- Closes the chest of a small walking toy, holds its speaker and lets the sound out. 200,000 a year.
- Datum: the speaker's axis, and the outside of the body's front wall.
- The wall is 1.5 mm thick. Its opening is 23.2 mm wide and runs from 11.6 below the axis to 11.2 above it at the sides and 11.8 at the middle. Corner radii are 11.5 below and 8 above.
- The body comes in two halves that close from the sides. Behind the wall, stops stand 2.8 mm from its outside, more than 6.4 mm to either side of the axis.
- Speaker: 20 mm across, rim 3 mm thick, 2.5 g; the same stops back its rim.
- Children poke at it indoors: no gap over 1.5 mm wide.

The closing body halves can trap this plate, so it needs no screws. A flange 0.9 mm thick and 0.9 mm wider all round lies between wall and stops, with 0.4 mm of play in all, in which the plate would buzz. So the flange has four ridges behind it, 0.5 mm high. The stops crush them by 0.1 mm and press the flange against the wall. The ridges slope at their ends, so that the stops slide onto them as the halves close. The front passes through the opening and stands almost 4 mm proud, which makes room for the speaker inside.

The speaker is pushed by its rim into a 20.3 mm seat from behind, up to a shoulder. An 18.6 mm recess ahead of it leaves the cone free, under a face 1.5 mm thick. No stop presses the speaker home, and in a plain seat it would lie loose and buzz when it sounds. So three ribs narrow the seat to 19.8 mm at the shoulder, and the rim crushes their crests by 0.1 mm. They taper toward the mouth, where the rim enters freely. If a fall shifts the speaker, the stops catch it after 0.4 mm. Neither speaker nor plate needs glue.

Five upright slots, 1.1 mm wide and 6 to 12 mm long, let out the sound and keep fingers and most objects out. Together they open a little over 40 mm².

It is moulded in ABS, parted at the flange. The cavity forms the slots, so the tool needs no slide. The front edge is rounded by 2.6 mm.

CAD program (FreeCAD, mm):

```python
"""Chest plate. Its front looks to -x, and z is up.

The speaker's axis lies at y = 0, z = -10.7, and the outside of the body's front wall at x = -59.5.
Outlines are corners (a, b) or (a, b, corner radius).
"""

import math
import FreeCAD as App
import Part
from FreeCAD import Vector

FRONT = Vector(-1, 0, 0)  # a is -y, b is z, the height counts forward
DRAFT = 1.0
WALL = 1.5


def rect(a0, a1, b0, b1, radius=0):
    return [(a0, b0, radius), (a1, b0, radius), (a1, b1, radius), (a0, b1, radius)]


CHEST = [(-11.5, -22.2, 11.4), (11.5, -22.2, 11.4), (11.5, 0.8, 8), (-11.5, 0.8, 8)]  # seen from the front
CHEST_FLANGE, CHEST_FACE, SPEAKER_Z, SPEAKER_D = 57.7, 63.2, -10.7, 20.0
CHEST_SLOTS = [(-6, -11), (-3, -13), (0, -14.5), (3, -13), (6, -11)]  # y, lower end


def contour(points, height, inset=0.0):
    """The wire of a convex, anticlockwise outline with its corners rounded, set in all round by inset."""
    count = len(points)
    corners = [Vector(-height, -p[0], p[1]) for p in points]
    ways = [(corners[(k + 1) % count] - corners[k]).normalize() for k in range(count)]
    bends = []
    for k, corner in enumerate(corners):
        before, after = ways[k - 1], ways[k]
        turn = before.getAngle(after)
        inward = FRONT.cross(before + after) * (1 / (1 + before.dot(after)))
        corner = corner + inward * inset
        radius = points[k][2] - inset if len(points[k]) > 2 and points[k][2] else 0
        take = radius * math.tan(turn / 2)
        crown = corner + inward.normalize() * (radius * (1 / math.cos(turn / 2) - 1))
        bends.append((corner - before * take, crown, corner + after * take))
    edges = []
    for (start, crown, end), following in zip(bends, bends[1:] + bends[:1]):
        if (end - start).Length > 1e-6:
            edges.append(Part.Arc(start, crown, end).toShape())
        if (following[0] - end).Length > 1e-6:
            edges.append(Part.LineSegment(end, following[0]).toShape())
    return Part.Wire(edges)


def end_edges(solid, height):
    return [e for e in solid.Edges if all(abs(v.X + height) < 1e-4 for v in e.Vertexes)]


def slab(points, start, end, edge=0.0, bevel=0.0, draft=DRAFT):
    """A drafted extrusion from the height start to end, where its edge is rounded or bevelled."""
    way = math.copysign(1, end - start)
    top = (abs(end - start) - bevel) * math.tan(math.radians(draft))
    levels = [contour(points, start), contour(points, end - way * bevel, top)]
    if bevel:
        levels.append(contour(points, end, top + bevel))
    solid = Part.makeLoft(levels, True, True)
    return solid.makeFillet(edge, end_edges(solid, end)) if edge else solid


def disc(diameter, start, end, edge=0.0, draft=DRAFT):
    """A round hole about the speaker's axis: like slab."""
    top = diameter / 2 - (end - start) * math.tan(math.radians(draft))
    solid = Part.makeCone(diameter / 2, top, end - start, Vector(-start, 0, SPEAKER_Z), FRONT)
    return solid.makeFillet(edge, end_edges(solid, end)) if edge else solid


def speaker_seat():
    """For the speaker's rim, and ahead of it the room for its cone."""
    return [disc(SPEAKER_D + 0.3, 56, 59.8, draft=0.6), disc(SPEAKER_D - 1.4, 59, CHEST_FACE - WALL, edge=1.0)]


def speaker_ribs():
    """Three ribs in the seat, whose crests the speaker's rim crushes. They taper toward the mouth."""
    r = SPEAKER_D / 2
    section = [(r - 0.15, SPEAKER_Z), (r + 0.7, SPEAKER_Z - 0.7), (r + 0.7, SPEAKER_Z + 0.7)]
    rib = slab(section, 60.3, 57.3, draft=2)
    return [rib.rotated(Vector(0, 0, SPEAKER_Z), FRONT, angle) for angle in (90, 210, 330)]


def flange_ridges():
    """Behind the flange: the body's stops crush them, which presses the flange against the wall."""
    return [slab(rect(y - 0.85, y + 0.85, z - 0.6, z + 0.6), 57.2, 56.3, bevel=0.55) for y in (-11.05, 11.05) for z in (SPEAKER_Z - 2.5, SPEAKER_Z + 2.5)]


def chest_slots():
    """Slots with round ends, 1.1 wide."""
    r = 1.1 / 2
    return [slab(rect(y - r, y + r, low - r, -4 - abs(y) / 3 + r, r), CHEST_FACE + 0.2, 60.5) for y, low in CHEST_SLOTS]


flange = Part.Face(contour(CHEST, CHEST_FLANGE, -0.9)).extrude(FRONT * (56.8 - CHEST_FLANGE))
chest = slab(CHEST, CHEST_FLANGE, CHEST_FACE, edge=2.6).fuse(flange)
for room in speaker_seat():
    chest = chest.cut(room)
chest = chest.multiFuse(speaker_ribs() + flange_ridges()).removeSplitter()
for slot in chest_slots():
    chest = chest.cut(slot)

result = chest
Part.show(result)
```
